The chest of a humanoid robot is a box frame. Two upright plates, front and back, join the waist deck, both shoulder mounts and the neck mount. Design one plate that serves as either. Datum: the robot's middle plane, and heights above the waist pitch axis.

- Waist deck: M4 threads in its edge at 48 and 68 mm each side, height 52.
- The deck runs on to the back through the rear plate, from 41.4 mm right to 30.5 mm left of the middle, at heights 48 to 56.
- Shoulder mounts: M4 at 106.5 mm each side, heights 171 and 217.
- Neck mount: M4 at 20 mm each side, height 236.
- Computer or power board on the outer face: M3 at 55 mm each side, heights 73 and 143.
- Body shell: M3 at 18 mm each side, height 169, and 72 mm each side, height 62.
- Each shoulder brings up to 700 N along the plate and 28 N m in its plane. The robot also hangs from the neck mount.
- Leads pass between front and back. One cable is tied near the neck.
- 100 plates a year.

The large loads lie in the plate's plane, so a thin flat plate is enough: 4 mm of 6061-T6, milled from two sides. At a shoulder, 28 N m over the 46 mm between two screws is about 610 N each. Half of the 700 N adds 350 N at worst. That makes 960 N, or about 110 MPa of shear in the 8.78 mm² of an M4 thread, so the screws won't break. But they stand in plain holes, where only friction keeps the plate in place. Tightened to 4 N m, an M4 clamps with about 5 kN, and at a friction of 0.15 that holds 750 N. As drawn, the plate can therefore slip at the shoulders by the play of its holes.

Two hardened 3 mm dowels must be added at each shoulder, 106.5 mm from the middle at heights 182 and 206, in reamed holes in plate and mount. They are driven in from outside once the mount is in place. 28 N m over their 24 mm is about 1170 N, and with 350 N each dowel bears 1520 N at worst. That is 215 MPa of shear in the dowel and 127 MPa of pressure on the 4 mm plate, which both bear without any friction.

The outline follows the fixings. It is 156 mm wide at the deck, spreads to 222 mm at the shoulders and narrows to the neck mount, 194 mm higher than its lower edge. A notch in the middle of that edge, 85 mm wide and 15 mm deep, lets the deck through at the back. Four windows take out weight where nothing is fastened and let leads through: one of 92 × 76 mm behind the computer, one at each shoulder and one below the neck.

Holes for the frame's M4 screws are plain, 4.5 mm. Those for computer, board and shell are threaded M3 in the plate itself, so no nuts have to be held inside a closed chest. Two 3.4 mm holes below the neck take a cable tie.

Every hole pattern is symmetrical about the middle, so the same plate turns round to serve as front or back.

The model, in CadQuery:

```python
"""Chest plate. Front and back are alike."""

import cadquery as cq

SHOULDER_Z = 194
NECK_Z = 241
M4_CLEAR = 4.5


def both(*half):
    """The corners of an outline that is symmetric about u = 0."""
    return [*half, *[(-c[0], *c[1:]) for c in reversed(half)]]


def rect(u0, u1, v0, v1, radius):
    return (
        cq.Workplane("XZ")
        .center((u0 + u1) / 2, (v0 + v1) / 2)
        .rect(u1 - u0, v1 - v0)
        .extrude(-FRAME_T)
        .edges("|Y")
        .fillet(radius)
    )


def discs(d, points):
    return cq.Workplane("XZ").pushPoints(points).circle(d / 2).extrude(-FRAME_T)


TIE_HOLE = 3.4
FRAME_T = 4
FRAME_HOLES = ((48, 52), (68, 52), (106.5, SHOULDER_Z - 23), (106.5, SHOULDER_Z + 23), (20, NECK_Z - 5))
TRAY_Z = 108
TRAY_HOLES = [(x, z) for x in (-55, 55) for z in (-35, 35)]
CHEST_SHELL_HOLES = ((-18, 169), (18, 169), (-72, 62), (72, 62))

# (x, z, radius) of each corner
corners = both(
    (42.5, 62, 6.5), (42.5, 47, 0), (78, 47, 4), (78, 135, 20),
    (111, 163, 6), (111, 222, 4), (45, 228, 20), (28, NECK_Z, 4),
)
plate = cq.Workplane("XZ").polyline([(x, z) for x, z, _ in corners]).close().extrude(-FRAME_T)
for x, z, radius in corners:
    if radius:
        plate = plate.edges(cq.selectors.NearestToPointSelector((x, FRAME_T / 2, z))).fillet(radius)

plate = (
    plate
    .cut(rect(-46, 46, 76, 152, 10))
    .cut(rect(28, 90, 176, 212, 10))
    .cut(rect(-90, -28, 176, 212, 10))
    .cut(rect(-14, 14, 170, 206, 8))
    .cut(discs(TIE_HOLE, [(-4, 212), (4, 212)]))
    .cut(discs(M4_CLEAR, both(*FRAME_HOLES)))
    .cut(discs(3, [(x, TRAY_Z + z) for x, z in TRAY_HOLES]))
    .cut(discs(3, CHEST_SHELL_HOLES))
)

result = plate
```
